- Connects a gearmotor to a floating slider that turns a rotary valve, and carries the valve's encoder disc.
- Datum: the end of the gearbox shaft. The shaft is 8 mm with a 1 mm flat, and stands 8 mm out of a pilot inside a 22 mm bore.
- Slider: its 6 mm stub ends 1.2 mm ahead of the datum. A 2.5 mm cross pin, 3.25 mm ahead and 0.5 mm off centre, drives it; it must float 0.2 mm each way along the pin.
- Disc: 10 mm bore, 0.5 mm thick, rear face 0.25 mm ahead of the datum. Two M2 screws 7.2 mm from the axis; a 2.5 mm pin 6.9 mm from it.
- Angles, seen from the gearbox and counted anticlockwise from the shaft's flat: the disc's screws at 90° and 270°, its pin at 140°. The cross pin runs from 90° to 270°, off centre towards the flat.
- Torque: 1.1 N m at most, either way, at 360°/s.
- 1,500 a year.

Shaft, disc and slider share one axis, so the piece is turned from 7075-T6 bar and cross-drilled.

The rear part is a flange of 18 mm, wide enough for the disc's screws and pin. It goes into the 22 mm bore and ends 1.25 mm short of the gearbox's pilot. The 8 mm bore is 6.75 mm deep and bottoms on the shaft's end. That puts the disc at the right distance without measuring. An M3 set screw bears on the flat.

In front, a 9.95 mm spigot centres the disc and holds the slider's stub in a 6.4 mm socket, which gives the 0.2 mm of float. The cross pin is pressed into the spigot's wall, 1.8 mm thick. At 1.1 N m each side takes 1.1 / 0.0082 = 134 N, about 30 MPa on the aluminium.

A floor of 1 mm separates the socket from the shaft's bore.

CAD program (build123d, mm):

```python
"""Coupling.

Origin: on the axis, at the spigot's front end. z runs towards the gearbox, whose shaft ends at z = 5.75; x points to the side of the shaft's flat.
Names in _X count from the pump's front face; the shaft's end is at 26.5 from there.
"""

import math
from build123d import *

UNF = 6.35  # 1/4-28 UNF, the standard of flangeless fittings and syringe noses
UNC = 2.845  # 4-40 UNC, the standard of D-sub jack posts
PITCH = {2: 0.4, 2.5: 0.45, 3: 0.5, 4: 0.7, 5: 0.5, UNF: 0.907, UNC: 0.635}  # M5 x 0.5 is a fine thread
TAP_DRILL = {2: 1.6, 2.5: 2.05, 3: 2.5, 4: 3.3, UNF: 5.5}
DRILL_POINT = 140
MOUTH = 0.2  # chamfer at the socket's mouth and the flange's edges; the tapped and pin holes have none
LEAD_IN = 0.4  # chamfer at seats and spigots
PIN_SEAT = 2.48
PIN_DEPTH = 3.5
FRAME_TOP = 10.5
OUTPUT_D = 8
OUTPUT_L = 10
DISC_BORE = 10
DISC_SCREWS = [(0, -7.2), (0, 7.2)]
DISC_SEAT_D = 18
DISC_PIN_AT = (6.9, 140)
MOUNT_L = 26
GEARBOX_X = FRAME_TOP + MOUNT_L
SLIDER_STUB = 6
SLIDER_FLOAT = 0.2  # each way; the fits between valve and gearbox add up to 0.15
CROSS_PIN_X = 23.25
CROSS_PIN_OFFSET = 0.5
COUPLING_X, COUPLING_NOSE, COUPLING_L, COUPLING_SET_Z = 20.75, 5.5, 12.5, 9.25
COUPLING_SOCKET, COUPLING_THREAD = (SLIDER_STUB + 2 * SLIDER_FLOAT, 4.75), 4.3
COUPLING_BORE_L = COUPLING_X + COUPLING_L - GEARBOX_X + OUTPUT_L  # it bottoms on the shaft's end


def polar(radius, angle):
    return radius * math.cos(math.radians(angle)), radius * math.sin(math.radians(angle))


DISC_PIN = polar(*DISC_PIN_AT)


def outline(corners, plane=Plane.XY):
    """A polygon; a third number at a corner is its radius."""
    with BuildSketch(plane) as sketch:
        Polygon(*[c[:2] for c in corners], align=None)
        for c in corners:
            if len(c) > 2:
                fillet(sketch.vertices().sort_by_distance((c[0], c[1], 0))[0], c[2])
    return sketch.sketch


def facing(normal, points):
    """Places on a face that looks along the normal."""
    return Locations(*[Plane(point, z_dir=normal).location for point in points])


def point_length(d):
    return d / 2 / math.tan(math.radians(DRILL_POINT / 2))


def drilled_depth(size, thread):
    """A blind hole runs on past its thread, for the tap's lead."""
    return round(thread + 1.5 * PITCH[size] + 0.1, 2)


def sunk(wall):
    """Cuts a round hole at the current places; wall: (radius, depth) from the mouth inward."""
    corners = [(0, 0, 0), *[(r, 0, -depth) for r, depth in wall]] + [(0, 0, -wall[-1][1])] * bool(wall[-1][0])
    add(Solid.revolve(Face(Wire.make_polygon(corners)), 360, Axis.Z), mode=Mode.SUBTRACT)


def bored_hole(d, depth, mouth=MOUTH):
    sunk([(d / 2 + mouth, 0), (d / 2, mouth), (d / 2, depth)])


def drilled_hole(d, depth, mouth=MOUTH):
    sunk([(d / 2 + mouth, 0), *[(d / 2, mouth)] * bool(mouth), (d / 2, depth), (0, depth + point_length(d))])


def tapped_hole(size, thread, mouth=MOUTH):
    core, depth = TAP_DRILL[size], drilled_depth(size, thread)
    sunk([(size / 2 + mouth, 0), *[(size / 2, mouth)] * bool(mouth), (size / 2, thread), (core / 2, thread), (core / 2, depth), (0, depth + point_length(core))])


def cylinder_wall(d, start, end, edge):
    """(radius, z) of a cylinder that is chamfered at both ends."""
    return [(d / 2 - edge, start), (d / 2, start + edge), (d / 2, end - edge), (d / 2 - edge, end)]


def half_section(wall):
    """Closes a turned wall on its axis."""
    return outline([(0, wall[0][1])] * bool(wall[0][0]) + wall + [(0, wall[-1][1])] * bool(wall[-1][0]), Plane.XZ)


DISC_SPIGOT = DISC_BORE - 0.05
COUPLING_WALL = [(DISC_SPIGOT / 2 - LEAD_IN, 0), (DISC_SPIGOT / 2, LEAD_IN), (DISC_SPIGOT / 2, COUPLING_NOSE), *cylinder_wall(DISC_SEAT_D, COUPLING_NOSE, COUPLING_L, MOUTH)]

with BuildPart() as coupling:
    revolve(half_section(COUPLING_WALL), Axis.Z)
    with Locations((0, 0, COUPLING_L)):
        bored_hole(OUTPUT_D, COUPLING_BORE_L, LEAD_IN)
    with facing((0, 0, -1), [(0, 0, 0)]):
        bored_hole(*COUPLING_SOCKET)
    with facing((0, 0, -1), [(x, y, COUPLING_NOSE) for x, y in DISC_SCREWS]):
        tapped_hole(2, COUPLING_THREAD, 0)
    with facing((0, 0, -1), [(*DISC_PIN, COUPLING_NOSE)]):
        drilled_hole(PIN_SEAT, PIN_DEPTH, 0)
    with facing((0, 1, 0), [(CROSS_PIN_OFFSET, 0, CROSS_PIN_X - COUPLING_X)]):
        Hole(PIN_SEAT / 2)
    with facing((1, 0, 0), [(DISC_SEAT_D / 2, 0, COUPLING_SET_Z)]):
        Hole(1.5, DISC_SEAT_D / 2)

result = coupling.part
```
